In a robot's forearm a hot motor lies crosswise, and its end shows at the side. Design the plate that screens it.

Sizes are from the motor's axis, x toward the elbow, z up.
- Motor: 100 mm square; its end, 64 mm across, lies 13 mm behind the seat plane.
- Seat: a cast pad, x = 158 to 184, z = ±23, with M6 threads at (173, ±13).
- Two posts 12.7 mm thick, at (±70, 46), will be welded to the plate's back, and so will a thin wall round its edge. Screws hold the posts' far ends to the forearm.
- The wrist sweeps past, to x = −130.
- A bracket on the wrist passes 9 mm outside the seat plane, over everything ahead of x = −24.
- Cooling air must get in. Round openings may be up to 8 mm.
- Hand push 50 N; 400 a year.

With a bracket passing 9 mm outside the seat, the plate has to be flat and free of screw heads in front. A 3.04 mm DC01 blank leaves 6 mm there, and its only screws sit at the elbow end.

The field is an oval, 228 × 134 mm with 62 mm corners. It ends at x = −115, 15 mm short of the wrist's sweep, and leaves room for a wall round the motor. A tab 46 mm wide runs back to the pad, blended in by 3 mm radii, with two 6.6 mm holes.

The tab alone would be weak. With 50 N at the front end it would see 50 × 273 / (46 × 3.04² / 6) = 193 MPa, enough to bend soft sheet for good. The two posts take that load, so the metal round them stays whole.

Air comes in by 56 holes of 6.5 mm, eight by seven at 13 mm pitch. The plate is cut by laser, tumbled, and coated after welding.

CAD program (OpenSCAD, mm):

```openscad
// Forearm guard face. The motor's axis lies at x = -790, z = 0; the seat plane is y = -64.96, and -y points outward.

$fn = 180;

eps = 0.01;

THICK = 3.04;
CLEAR_6 = 6.6;

FOREARM_GUARD_Y = -68;
FOREARM_GUARD_X = [-905, -677];
FOREARM_GUARD_H = 67;
FOREARM_TAB = [-606, 23];
FOREARM_GUARD_SCREWS = [for (z = [-13, 13]) [-617, z]];

// Vents: middle, columns, rows, pitch, diameter
VENT_MIDDLE = [-795, 0];
VENT_COLUMNS = 8;
VENT_ROWS = 7;
VENT_PITCH = 13;
VENT_D = 6.5;

front = FOREARM_GUARD_X[0];
rear = FOREARM_GUARD_X[1];
end = FOREARM_TAB[0];
half = FOREARM_TAB[1];

// The side views are drawn with sketch x as x and sketch y as z; the sheet grows to the near side.
module across(y) {
    translate([0, y, 0]) rotate([90, 0, 0]) children();
}

module rectangle(x0, x1, y0, y1, r) {
    offset(r = r) offset(delta = -r)
        translate([x0, y0]) square([x1 - x0, y1 - y0]);
}

// The union of faces, with its inside corners rounded for the cutter.
module blended(r) {
    offset(r = -r) offset(delta = r) union() children();
}

module vents() {
    for (i = [0 : VENT_COLUMNS - 1], k = [0 : VENT_ROWS - 1])
        translate(VENT_MIDDLE + VENT_PITCH * [i - (VENT_COLUMNS - 1) / 2, k - (VENT_ROWS - 1) / 2])
            circle(d = VENT_D);
}

across(FOREARM_GUARD_Y + THICK)
    difference() {
        linear_extrude(THICK)
            blended(3) {
                rectangle(front, rear, -FOREARM_GUARD_H, FOREARM_GUARD_H, FOREARM_GUARD_H - 5);
                rectangle(rear - 30, end, -half, half, 3);
            }

        // Holes that the laser cuts
        translate([0, 0, -eps])
            linear_extrude(THICK + 2 * eps) {
                vents();
                for (s = FOREARM_GUARD_SCREWS)
                    translate(s) circle(d = CLEAR_6);
            }
    }
```
